Each gearmotor needs a permanent plate for its type, ratings and serial number.
- It lies on a painted iron cylinder, 150 mm in diameter and 34 mm wide.
- Two drive pins, 2 mm in diameter with 3.6 mm heads, hold it. They stand at the middle of the width, 26 degrees apart round the cylinder.
- The clear field between the pin heads is at least 28 x 20 mm.
- It must stay inside the cylinder's edges, where joints are opened for service.
- It meets oil, grease and wiping with solvent.
- 3,000 a year.

Oil and solvent rule out a paper label, and a metal plate suits drive pins. I cut it from 0.5 mm 5052 sheet, which does not rust and rolls easily. It is rolled to the cylinder's 75 mm radius, so the pins only hold it and need not pull it into shape.

The plate is 42 mm long round the curve and 25 mm wide. That leaves 4.5 mm of cylinder free at each edge. The pins are 34 mm apart along the curve, so about 30 mm stays clear between their heads, and 4 mm of plate lies beyond each hole's centre. The holes are 2.3 mm, which gives the 2 mm pins some room for error in drilling the iron.

A blank plate would not do its job, and plain ink could come off with the solvent. So a laser engraves type, ratings and serial number 0.1 mm deep between the pin heads, while the sheet is still flat; it needs no new tool for each serial number. That leaves 0.4 mm of metal under the marks, and the plate is then rolled with them outward. The program leaves the marks out, as the serial number differs on every plate.

The part in OpenSCAD (millimetres):

```openscad
// Rating plate.

$fn = 96;

RING_D = 150;
RATING_L = 42;
RATING_W = 25;
RATING_T = 0.5;  // type, ratings and serial number are laser-engraved 0.1 deep before rolling, and not drawn
RIVET_SPREAD = 13;
RIVET_D = 2;

span = RATING_L / (RING_D / 2) * 180 / PI;

// A place on the side of a round piece, with its z pointing away from the axis.
module outward(angle, r, z) {
    rotate([0, 0, angle])
        translate([r, 0, z])
            rotate([0, 90, 0])
                children();
}

difference() {
    rotate([0, 0, -span / 2])
        rotate_extrude(angle = span, $fn = 720)
            translate([RING_D / 2, -RATING_W / 2])
                square([RATING_T, RATING_W]);

    for (a = [-RIVET_SPREAD, RIVET_SPREAD])
        outward(a, RING_D / 2 + 1, 0)
            translate([0, 0, -2])
                cylinder(h = 2, r = RIVET_D / 2 + 0.15);
}
```
